We need the moving column that carries the robot arm up and down over a fixed mast. Take z from its lower end, x and y from the lift's axis.

Inside stand the 127 × 152 mm mast and bearing blocks out to y ±114.7. Two limit sensors on the mast's +x face reach x 95.5, at y 25 to 55, and sense the column's wall as it passes. At z 50 and 275 on both y sides, round mounts join column and blocks: ø96 flanges bearing at y ±124, ø66 bosses that need 0.75 mm of float, eight M6 on ø82, the first 22.5° off the x direction. Grease nipples sit 57 mm above each mount; the ball nut is greased from −x at z 59.

On top, at z 856, a 210 × 250 mm plate takes M10 at (±90, ±110). A front cover on −x takes M4 at y ±70, z 316, 576, 836; a conduit clip on +x takes M6 at y ±26, z 130. Cables (+x) and an air hose (−x) enter through 25 mm bushes at z 200 and rise to the top, where they leave through ø25 holes in the plate at x ±72, y 0.

Load: 1,200 N m and 1.8 kN. 150 yearly.

Leads must rise beside a fixed mast without touching it. An extrusion gives closed ducts for nothing, so the column is 6063-T6 with a 30 × 35 mm chamber in each x wall. It is sawn to 856 mm, milled, drilled and powder coated, with the mount seats and their windows, the top end and the threads masked.

The outside follows the top plate, 210 × 250. Walls are 6 mm on the x sides and 8 on the y sides, where the mounts' M6 threads need depth. The inner corners are filled across 30 mm, which gives the top M10 screws solid metal for 26 mm of thread. Bending of the whole section stays under 4 MPa even through the windows. The flanks bear more: over the mounts' 225 mm, 1,200 N m becomes 5.3 kN at each height, or 2.7 kN a mount, which bends the wall round a flange to some 15 MPa. 6063-T6 yields at 170.

The mount seats are milled 1 mm deep and ø98, so the flanges bear on true faces rather than on extruded ones. Each window is 67.5 mm, which leaves the ø66 boss its 0.75 mm each way. Grease ports are 12 mm; the one to the ball nut is 16 mm and crosses the duct.

The part in CadQuery (millimetres):

```python
"""Column."""

import cadquery as cq

BOLT, CORE, PITCH = 10, 8.5, 1.5
BOLT_DEPTH = 26
BLOCKS_AT = (50, 275)
MOUNT_D = 96
MOUNT_CIRCLE = 82
MOUNT_SEAT = 1
MOUNT_WINDOW = 67.5
NIPPLE_AT, GREASE_PORT = 57, 12  # a block's nipple over its middle, and the hole for the grease gun
BUFFER_H = 22
COLUMN_X, COLUMN_Y, COLUMN_H, COLUMN_WALL, COLUMN_R = 210, 250, 856, 6, 10
COLUMN_BOLT, COLUMN_CORNER, COLUMN_FLANK = (90, 110), 30, 8
DUCT_X, DUCT_HALF, DUCT_WALL = 69, 17.5, 3  # two closed chambers of the extrusion keep leads and hose off the mast
NUT_AT = 75
NUT_FLANGE = 12
CABLE_HOLE = 25
CLIP_HOLES = 26
COLUMN_CLIP_Z = 130
COVER_H = 560
COLUMN_EXIT_Z = 200


def column_bore():
    x, y, c, duct, half = COLUMN_X / 2 - COLUMN_WALL, COLUMN_Y / 2 - COLUMN_FLANK, COLUMN_CORNER, DUCT_X - DUCT_WALL, DUCT_HALF + DUCT_WALL
    side = [(x - c, -y), (x, c - y), (x, -half), (duct, -half), (duct, half), (x, half), (x, y - c), (x - c, y)]
    return side + [(-px, -py) for px, py in side]


def column_cover_points():
    return [(y, COLUMN_H - z) for y in (-70, 70) for z in (20, COVER_H / 2, COVER_H - 20)]


# the extrusion
column = cq.Workplane("XY").rect(COLUMN_X, COLUMN_Y).extrude(COLUMN_H).edges("|Z").fillet(COLUMN_R)
bore = cq.Workplane("XY").polyline(column_bore()).close().extrude(COLUMN_H).edges("|Z").fillet(4)
duct_length = COLUMN_X / 2 - COLUMN_WALL - DUCT_X
ducts = (
    cq.Workplane("XY")
    .pushPoints([(side * (DUCT_X + duct_length / 2), 0) for side in (1, -1)])
    .rect(duct_length, 2 * DUCT_HALF)
    .extrude(COLUMN_H)
    .edges("|Z")
    .fillet(2)
)
column = column.cut(bore).cut(ducts)

# tapped holes in the top end
drill_depth = BOLT_DEPTH + 2 * PITCH
bolt_hole = (
    cq.Workplane("XZ")
    .polyline([
        (0, 0),
        (BOLT / 2, 0),
        (BOLT / 2, -BOLT_DEPTH),
        (CORE / 2, -BOLT_DEPTH),
        (CORE / 2, -drill_depth),
        (0, -drill_depth - 0.6 * CORE / 2),
    ])
    .close()
    .revolve(360, (0, 0), (0, 1))
)
for sx, sy in ((1, 1), (-1, 1), (-1, -1), (1, -1)):
    column = column.cut(bolt_hole.translate((sx * COLUMN_BOLT[0], sy * COLUMN_BOLT[1], COLUMN_H)))

# the seats of the four block mounts, with their windows, screws and grease ports
for side in (1, -1):
    depth = side * (COLUMN_FLANK + 1)
    for z in BLOCKS_AT:
        mount = cq.Workplane("XZ", origin=(0, side * COLUMN_Y / 2, z))
        column = (
            column
            .cut(mount.circle((MOUNT_D + 2) / 2).extrude(side * MOUNT_SEAT))
            .cut(mount.circle(MOUNT_WINDOW / 2).extrude(depth))
            .cut(mount.polarArray(MOUNT_CIRCLE / 2, 22.5, 360, 8).circle(6 / 2).extrude(depth))
            .cut(mount.center(0, NIPPLE_AT).circle(GREASE_PORT / 2).extrude(depth))
        )

# holes through the two side walls
left = cq.Workplane("YZ", origin=(-COLUMN_X / 2, 0, 0))
right = cq.Workplane("YZ", origin=(COLUMN_X / 2, 0, 0))
through = COLUMN_WALL + 1
column = (
    column
    .cut(left.pushPoints(column_cover_points()).circle(4 / 2).extrude(through))
    .cut(left.pushPoints([(0, COLUMN_EXIT_Z)]).circle(CABLE_HOLE / 2).extrude(through))
    .cut(right.pushPoints([(0, COLUMN_EXIT_Z)]).circle(CABLE_HOLE / 2).extrude(-through))
    .cut(
        left.pushPoints([(0, NUT_AT + NUT_FLANGE / 2 - BUFFER_H)])
        .circle((GREASE_PORT + 4) / 2)
        .extrude(COLUMN_X / 2 - DUCT_X + DUCT_WALL + 1)
    )
    .cut(
        right.pushPoints([(side * CLIP_HOLES, COLUMN_CLIP_Z) for side in (1, -1)])
        .circle(6 / 2)
        .extrude(-through)
    )
)

result = column
```
